- A drone's body has an upper and a lower shell, which meet in a level seam with a 0.8 mm gap. Round the nose this seam must be closed against rain, and the removable upper shell guided into line.
- Datum: centre line and seam plane; y runs aft.
- Outer skin at the seam, both sides alike: (0, -441), (34, -440), (66, -436), (93, -423), (109, -395), (117, -353), (123, -300), (127, -247), (129, -202), (130, -166).
- Both walls are 1.4 mm thick. At the nose the lower one leans in by 1.7 mm in the first 8 mm below the seam, and the upper by 0.7 mm in 5 mm.
- An opening for an arm begins at y = -172 on each side.
- Only the lower shell may carry the part for good.
- Volume: 100 a year.

The strip has to follow a curve that changes all the way round, and lean with both walls. Sintering it in PA12 copies that shape directly, without a forming tool.

It is 1.6 mm thick and 13 mm high. The lower 7.2 mm are bonded inside the lower shell's rim, with 0.15 mm left for adhesive. The upper 5 mm stand above the seam as a lip. Here the play to the upper shell grows from 0.15 mm at the seam to 0.4 mm at the top, so the shell finds its way on easily and is in line once it is down. The lip also stands behind the 0.8 mm gap, and rain cannot blow straight in.

One piece runs round the whole nose, so there is no joint at the front. It stops 4 mm short of each arm opening, which keeps its ends out of sight.

The model, in CadQuery:

```python
"""Nose lap. The seam plane lies at z = 32. The canopy is the upper shell, whose edge lies in that plane; the belly is the lower one."""

import cadquery as cq

SEAM = 32
WALL = 1.4
BOND = 0.15
NOSE, TAIL, HALF_WIDTH = -441, 374, 130
PLAN = [(0, -441), (34, -441), (67, -438), (95, -426), (110, -398), (117, -355), (123, -300), (127, -245), (129, -200), (130, -165), (130, -135), (130, -100),
        (130, -40), (130, 40), (130, 120), (127, 190), (121, 250), (107, 304), (81, 349), (42, 372), (0, 375)]
ROOF = [(-500, 38), (-440, 64), (-380, 90), (-320, 113), (-260, 132), (-200, 147), (-140, 157), (-80, 162), (-20, 162), (40, 162), (100, 155), (160, 142), (220, 124), (280, 101),
        (340, 73), (400, 42), (460, 10)]
CANOPY_RINGS = [(0, 0, 0, 0, 0), (1, 1, 0.5, 1, 0.14), (2.5, 2, 1.5, 3, 0.29), (6, 14, 3, 9, 0.39), (10, 27, 5, 16, 0.46), (21, 35, 11, 24, 0.67), (34, 42, 20, 33, 0.88),
                (42, 47, 29, 43, 0.97), (55, 58, 50, 65, 0.988), (66, 67, 110, 115, 0.998), (75, 75, 200, 190, 1), (83, 83, 300, 275, 1), (92, 92, 390, 345, 1)]
CABIN_FROM, CABIN_TO = -430, -230  # between these y the canopy's side inset goes over from fore to aft
BELLY_RINGS = [(0, 0, 0, 0, 0), (1.2, 1.2, 4, 8, 20), (4, 2.6, 17, 30, 43), (9, 5, 34, 66, 63), (17, 13, 54, 104, 77), (25, 33, 69, 136, 81), (31, 58, 82, 160, 83), (38, 70, 97, 186, 91),
               (49, 78, 114, 214, 96), (62, 90, 132, 240, 96)]
WAIST_FROM, WAIST_TO = -172, -122  # between these y the belly's side inset goes over from fore to aft
BELLY_NOTCHES = [(-172, -64, -31), (124, 246, -31)]
LAP_BELOW = 8
LAP_ABOVE = 5
LAP_T = 1.6
LAP_PLAY = 0.4
LAP_SHORT = 4


def blend(points, t):
    """The point at t on the smooth curve that the points steer; t counts them."""
    i = min(max(int(t), 0), len(points) - 2)
    u = t - i
    run = [[2 * a - b for a, b in zip(points[0], points[1])], *points, [2 * a - b for a, b in zip(points[-1], points[-2])]]
    weights = ((1 - u) ** 3, 3 * u**3 - 6 * u**2 + 4, -3 * u**3 + 3 * u**2 + 3 * u + 1, u**3)
    return [sum(w * p[k] for w, p in zip(weights, run[i:i + 4])) / 6 for k in range(len(points[0]))]


OUTLINE = [*PLAN[::-1], *((-x, y) for x, y in PLAN[1:-1])]  # once round from the tail
ROUND = [*OUTLINE[-2:], *OUTLINE, *OUTLINE[:3]]


def drawn_in(u, fore, aft, nose, tail, start, end):
    """The outline's point u, drawn in at the nose, the tail and the side; the side's inset goes over from fore to aft between start and end."""
    x, y = blend(ROUND, u + 2)
    y += (nose * (TAIL - y) - tail * (y - NOSE)) / (TAIL - NOSE)
    t = min(max((y - start) / (end - start), 0), 1)
    return x * (1 - (fore + (aft - fore) * t * t * (3 - 2 * t)) / HALF_WIDTH), y


def canopy_point(u, v):
    *insets, share = blend(CANOPY_RINGS, v)
    x, y = drawn_in(u, *insets, CABIN_FROM, CABIN_TO)
    roof = blend(ROOF, (y - ROOF[0][0]) / (ROOF[1][0] - ROOF[0][0]))[1]
    return cq.Vector(x, y, SEAM + share * (roof - SEAM))


def belly_point(u, v):
    *insets, depth = blend(BELLY_RINGS, v)
    return cq.Vector(*drawn_in(u, *insets, WAIST_FROM, WAIST_TO), SEAM - depth)


SHELLS = {"canopy": (canopy_point, 1), "belly": (belly_point, -1)}


def on_shell(shell, u, v):
    """A point of the skin, and its outward normal."""
    point, up = SHELLS[shell]
    return point(u, v), (point(u, v + 0.01) - point(u, v - 0.01)).cross(point(u + 0.01, v) - point(u - 0.01, v)).normalized() * up


def crossing(is_short, low, high):
    """The value between low and high at which is_short stops being true."""
    while high - low > 0.001:
        middle = (low + high) / 2
        low, high = (middle, high) if is_short(middle) else (low, middle)
    return low


def rim_point(u, z, depth):
    """The point at height z, near the seam, that lies so deep under the skin."""
    shell, u = "canopy" if z > SEAM else "belly", u % len(OUTLINE)
    p, n = on_shell(shell, u, crossing(lambda v: abs(SHELLS[shell][0](u, v).z - SEAM) < abs(z - SEAM), 0, 3))
    return cq.Vector(p.x, p.y, z) - cq.Vector(n.x, n.y, 0) * (depth / (n.x**2 + n.y**2))


def rim_at(y):
    """How far round the outline its left side passes y."""
    return crossing(lambda u: belly_point(u, 0).y > y, 0, len(PLAN) - 1)


def seam_lap(start, end, thickness=LAP_T):
    places = [start + (end - start) * k / 40 for k in range(41)]
    lap = cq.Workplane("XY")
    for z, gap in ((SEAM - LAP_BELOW, BOND), (SEAM, BOND), (SEAM + LAP_ABOVE, LAP_PLAY)):
        outer, inner = ([rim_point(u, z, WALL + gap + inset).toTuple()[:2] for u in places] for inset in (0, thickness))
        lap = (
            lap.copyWorkplane(cq.Workplane("XY", origin=(0, 0, z)))
            .spline(outer)
            .lineTo(*inner[-1])
            .spline(inner[-2::-1], includeCurrent=True)
            .close()
        )
    return lap.loft(ruled=True)


end = rim_at(BELLY_NOTCHES[0][0] - LAP_SHORT)

result = seam_lap(end, len(OUTLINE) - end)
```
